Please design the stub on which the robot's wrist turns on its left side. It goes in after the wrist, from outside, with the bearing already pressed on it.

Take z = 0 at the wrist's left face, z outward. The wrist offers a recess 40.04 across and 1.5 deep, and four M3 threads at ±14.3 and ±8.25 from the axis. The bearing, 40 x 52 x 7, lies from z = 3 to 10 in the fork; its inner ring is 43.8 across and turns with the wrist. The fork's outside is at z = 12, with 12 mm of free room beyond under a cover.

A bundle of cables, 8 mm thick, passes along the axis in a bought rubber grip made for a 24 mm bore.

When the forearm's roll drive gives its peak of 29 N m, the wrist's two bearings, 48 mm apart, take it as a couple: 600 N on this one. 1,000 a year.

A short round piece with a through bore is turned from bar, and its four holes are drilled on the mill. 6061 is ample. The 600 N acts 6.5 mm outside the wrist's face, and 3,900 N mm on a section modulus of 5,470 mm³ is 0.7 MPa.

The body is 40.004 across, a light press in the bearing. Its foot enters the wrist's recess by 1.5, so the recess and not the screws takes the side load.

At the outer end a flange of 43 x 2 backs the inner ring and stays clear of the outer one. It ends level with the fork at z = 12, which makes the hub 13.5 long.

The bore is the grip's 24. Between it and the outside the 3.4 mm screw holes leave 2.8 mm inward and 1.8 outward. The M3 screws go right through from outside, so they can be reached with the wrist in the fork.

The part in CadQuery (millimetres):

```python
"""Wrist hub. Here z = 0 lies at its foot, on the floor of the recess, 1.5 inside the wrist's left face; z points outward."""

import math
import cadquery as cq

SEAM_GAP = 1
FORK_IN = 23
FORK_SEAM = 34
WRIST_HALF = FORK_IN - SEAM_GAP

CLEAR = {3: 3.4}
EDGE = 0.3

HUB_D = 40  # bore of the 6808 bearing
SHAFT_FIT = 0.004
WRIST_HUB_SCREWS = [(16.5 * math.cos(math.radians(a)), 16.5 * math.sin(math.radians(a))) for a in (30, 150, 210, 330)]

WRIST_HUB_LENGTH = FORK_SEAM - WRIST_HALF + 1.5

seat_r = (HUB_D + SHAFT_FIT) / 2
flange_r = (HUB_D + 3) / 2
flange_z = WRIST_HUB_LENGTH - 2
bore_r = 24 / 2

# Half section (radius, z), every proud edge chamfered
half_section = [
    (seat_r - EDGE, 0),
    (seat_r, EDGE),
    (seat_r, flange_z),
    (flange_r - EDGE, flange_z),
    (flange_r, flange_z + EDGE),
    (flange_r, WRIST_HUB_LENGTH - EDGE),
    (flange_r - EDGE, WRIST_HUB_LENGTH),
    (bore_r + EDGE, WRIST_HUB_LENGTH),
    (bore_r, WRIST_HUB_LENGTH - EDGE),
    (bore_r, EDGE),
    (bore_r + EDGE, 0),
]

result = (
    cq.Workplane("XZ")
    .polyline(half_section)
    .close()
    .revolve(360, (0, 0), (0, 1))
    .faces(">Z")
    .workplane(origin=(0, 0, WRIST_HUB_LENGTH))
    .pushPoints(WRIST_HUB_SCREWS)
    .hole(CLEAR[3])
)
```
